Concrete pushes a screed's blade backward, and this part must pass that push up to the head's beam, an aluminium tube 100 mm square with a 4 mm wall and 8 mm corner radii. Take the middle of the beam's underside as datum. A round slide pad, 40 mm across, seats on the part's front face, 255 mm below and 18 mm forward of the datum; it has an M8 stud 20 mm long, and its lock nut has a 17.9 mm flange. A vibrating bar passes 68 mm behind the datum. If the blade catches at one end, the pad may take 4 kN. The part stands in wet concrete splash. Two go in each machine, 100 a year.

The part is a cantilever: 4 kN × 255 mm = 1.0 kN·m at the beam. A 60 mm square tube with a 4 mm wall has a section modulus of about 15,000 mm³. It ends under a 15 mm plate, where 4 kN × 240 mm = 0.96 kN·m gives 64 MPa. That leaves margin even in 6061 softened by welding.

The plate is there because the beam's 4 mm underside is too weak to take the tube directly. The tube's front wall would pull on it with 1.02 kN·m / 56 mm = 18 kN, 28 mm from the nearest side wall. By yield lines, 6061 softened to 115 MPa gives way there at about 0.75 kN·m, a quarter short. The plate between them is 6061, 15 mm thick, 92 mm across the beam and 100 mm along it, and both it and the tube are welded all round. Its edges pull on the beam's side walls with 1.02 kN·m / 92 mm = 11 kN, which is 28 MPa over 100 mm of 4 mm wall. This bends the plate to 11 kN × 28 mm / 3,750 mm³ = 83 MPa, also below 115 MPa.

The 60 mm width also suits the place. With its front face 18 mm forward, the tube ends 42 mm behind the middle, 4 mm inside the plate's edge, which leaves a ledge for the weld, and 26 mm clear of the vibrating bar.

The tube is sawn 265 mm long, so it ends 25 mm below the pad's centre and backs the whole pad. The front wall has a 9 mm hole for the stud. The rear wall has a 22 mm hole opposite, through which the nut goes in. A worn pad can then be replaced once the blade is out of the way.

The part in build123d (millimetres):

```python
"""Drag post. Hangs from the beam and takes the blade's drag off the piston rods; its origin is the seat of its pad."""

import math
from build123d import *

TUBE = 100
BEAM_Z = 515
DRAG_Z = 210
DRAG_POST = (60, 4)
DRAG_ACCESS = 22
DRAG_ROOT = (92, 100, 15)  # the plate reaches out to both side walls of the beam
BEAM_MIDDLE = -18  # from the post's front face
CLEAR = {3: 3.4, 6: 6.6, 8: 9, 10: 11, 12: 13.5, 16: 17.5}
X = Vector(1, 0, 0)
Z = Vector(0, 0, 1)


def polar(radius, angle, about=(0, 0)):
    return about[0] + radius * math.cos(math.radians(angle)), about[1] + radius * math.sin(math.radians(angle))


def heading(a, b):
    return math.degrees(math.atan2(b[1] - a[1], b[0] - a[0]))


def wrap(circles):
    """The outline that runs anticlockwise round circles (x, y, r): r is 0 at a corner and negative in a hollow."""
    ways = [heading(a, b) + math.degrees(math.asin((a[2] - b[2]) / math.dist(a[:2], b[:2]))) - 90 for a, b in zip(circles, circles[1:] + circles[:1])]
    edges = []
    for k, circle in enumerate(circles):
        after, r = circles[(k + 1) % len(circles)], circle[2]
        if r:
            sweep = (ways[k] - ways[k - 1]) % 360 - 360 * (r < 0)
            edges.append(Edge.make_three_point_arc(*(polar(r, ways[k - 1] + sweep * f, circle) for f in (0, 0.5, 1))))
        edges.append(Edge.make_line(polar(r, ways[k], circle), polar(after[2], ways[k], after)))
    return Face(Wire(edges))


def contour(points):
    """The outline through corners (x, y) or (x, y, radius)."""
    if sum(a[0] * b[1] - b[0] * a[1] for a, b in zip(points, points[1:] + points[:1])) < 0:
        points = points[::-1]
    circles = []
    for before, point, after in zip(points[-1:] + points, points, points[1:] + points[:1]):
        turn = (heading(point, after) - heading(before, point) + 180) % 360 - 180
        r = math.copysign(point[2], turn) if len(point) > 2 else 0
        circles.append((*polar(r / math.cos(math.radians(turn / 2)), heading(before, point) + turn / 2 + 90, point), r))
    return wrap(circles)


def hollow(width, height, wall, radius):
    """The section of a box tube."""
    box = lambda less: contour([(a * (width / 2 - less), b * (height / 2 - less), *([radius - less] if radius > less else [])) for a, b in ((-1, -1), (1, -1), (1, 1), (-1, 1))])
    return Face(box(0).outer_wire(), [box(wall).outer_wire()])


def rod(diameter, start, way, length, mode=Mode.ADD):
    add(Solid.make_cylinder(diameter / 2, length, Plane(start, z_dir=way)), mode=mode)


def drill(diameter, start, way, depth, point=False):
    """A hole from start along way; a blind one ends in the drill's point."""
    rod(diameter, start, way, depth, Mode.SUBTRACT)
    if point:
        add(Solid.make_cone(diameter / 2, 0, 0.3 * diameter, Plane(Vector(start) + way * depth, z_dir=way)), mode=Mode.SUBTRACT)


width, wall = DRAG_POST
top = BEAM_Z - TUBE / 2 - DRAG_Z
with BuildPart() as part:
    extrude(Pos(-width / 2, 0, -25) * hollow(width, width, wall, 2 * wall), top - DRAG_ROOT[2] + 25, dir=Z)
    with Locations((BEAM_MIDDLE, 0, top)):
        Box(*DRAG_ROOT, align=(Align.CENTER, Align.CENTER, Align.MAX))  # welded to the tube and the beam
    drill(CLEAR[8], (0, 0, 0), -X, wall)
    drill(DRAG_ACCESS, (-width, 0, 0), X, wall)

result = part.part
```
